This axle joins a small drive wheel to the last gear of its gearbox. Each robot has two, so we need 200,000 a year.

Positions run along the axis from the gearbox's inner face, outboard positive:
- Plastic wheel hub: -17.8 to -9.2, bore 3.46 mm.
- Sintered bush, bore 4 mm: -8 to 0.
- Case boss, a thrust face: ends at 7.95.
- Acetal gear, bore 3.87 mm: 9.1 to 13.75.
- Second bush, bore 4 mm: 13.9 to 16.9, closed behind. Its inner end is the other thrust face.

Hub and gear must not slip at 0.35 N·m. The tyre's middle is at -10 and its radius is 32 mm. At worst the robot's whole 25 N rests on one wheel, with 15 N of sideways scrub at the tread. It turns at 80 rpm in household dust and damp.

At this volume a headed pin suits the job: wire of the running size, with one end extruded down and a collar upset, and no turning. Stainless 304 resists damp without plating that would change the fit.

The shank is 3.95 mm and runs in both 4 mm bushes as headed. The hub's end is 3.5 mm, so that its knurl passes through the inner bush. A collar 5.4 mm across and 1 mm long, from 8.1 to 9.1, gives the gear a stop to be pressed against. It also runs 0.15 mm from the case boss and so takes thrust.

The thin end beside the bush is the weak section. Scrub gives 15 x 32 = 480 N·mm and the weight about 23 more, or 119 MPa in bending. With 42 MPa of torsion the equivalent is about 140 MPa, below the roughly 205 MPa yield of soft 304. The bending reverses with every turn, so fatigue counts too: with a factor of 1.5 for the notch at the step it is about 180 MPa, below the roughly 240 MPa that soft 304 endures.

Knurls under hub and gear carry the torque. The gear's, 3.9 mm long, loads the acetal with under 4 MPa of shear. A smooth press fit could slip once the plastic has crept. Both knurls are straight and are rolled after heading: from -17 to -10.5, 3.65 mm across the crests, and from 9.5 to 13.4, 4.05 mm across the crests. The crests bite about 0.09 mm into the bores. The hub's knurl is 3.35 mm across its grooves. Even if the full moment reached it, the equivalent stress would be about 160 MPa against the yield of 205, and with the same notch factor about 205 MPa against the endurance of 240.

The model, in build123d:

```python
"""Axle."""

import math
from build123d import *

WHEEL_STAGES = 4
GEAR_Z = 2.2
GEAR_STEP = 2.3
AXLE_D, AXLE_END_D, AXLE_SPAN, AXLE_STEP, AXLE_COLLAR = 3.95, 3.5, (-17.5, 16.6), -8.5, (5.4, 1)  # it runs in bushes of 4 as it is headed
HUB_KNURL, GEAR_KNURL = (-17, -10.5, AXLE_END_D, 3.65), (9.5, 13.4, AXLE_D, 4.05)  # start, end, plain diameter, and across the crests
KNURL_RIDGES = 36


def poly(points, radius=0, corners=None):
    """A polygon; the corners named by their numbers, or all, are rounded."""
    area = sum(a[0] * b[1] - a[1] * b[0] for a, b in zip(points, points[1:] + points[:1]))
    with BuildSketch() as sketch:
        Polygon(*points[:: 1 if area > 0 else -1], align=None)
        if radius:
            chosen = [points[k] for k in corners] if corners else points
            fillet([v for v in sketch.vertices() if any(math.dist((v.X, v.Y), p) < 0.01 for p in chosen)], radius)
    return sketch.sketch


def turned(profile, mode=Mode.ADD, at=(0, 0)):
    """A profile of radius and height, revolved about an upright axis."""
    revolve(Plane((*at, 0), x_dir=(1, 0, 0), z_dir=(0, -1, 0)) * profile, Axis((*at, 0), (0, 0, 1)), mode=mode)


def gear_z(k):
    """Where the k-th large wheel begins; each lies one step further outboard."""
    return GEAR_Z + k * GEAR_STEP


def axle_profile():
    start, end = AXLE_SPAN
    thin, full = AXLE_END_D / 2, AXLE_D / 2
    (collar, long), stop = AXLE_COLLAR, gear_z(WHEEL_STAGES - 1)
    shoulder = [(full, stop - long), (collar / 2, stop - long), (collar / 2, stop), (full, stop)]  # the gear is pressed against it
    return [(0, start), (thin - 0.3, start), (thin, start + 0.3), (thin, AXLE_STEP - 0.6), (full, AXLE_STEP), *shoulder, (full, end - 0.3), (full - 0.3, end), (0, end)]


def knurl(start, end, plain, crests):
    """A straight knurl. It is rolled, so its grooves sink as far as its ridges rise."""
    radii = crests / 2, plain - crests / 2
    turns = [math.pi * k / KNURL_RIDGES for k in range(2 * KNURL_RIDGES)]
    ridges = [(radii[k % 2] * math.cos(turn), radii[k % 2] * math.sin(turn)) for k, turn in enumerate(turns)]
    turned(poly([(1, start), (crests, start), (crests, end), (1, end)]), Mode.SUBTRACT)  # the ridged section takes the plain one's place
    extrude(Plane.XY.offset(start) * poly(ridges), end - start, dir=(0, 0, 1))


with BuildPart() as axle:
    turned(poly(axle_profile()))
    knurl(*HUB_KNURL)
    knurl(*GEAR_KNURL)

result = axle.part
```
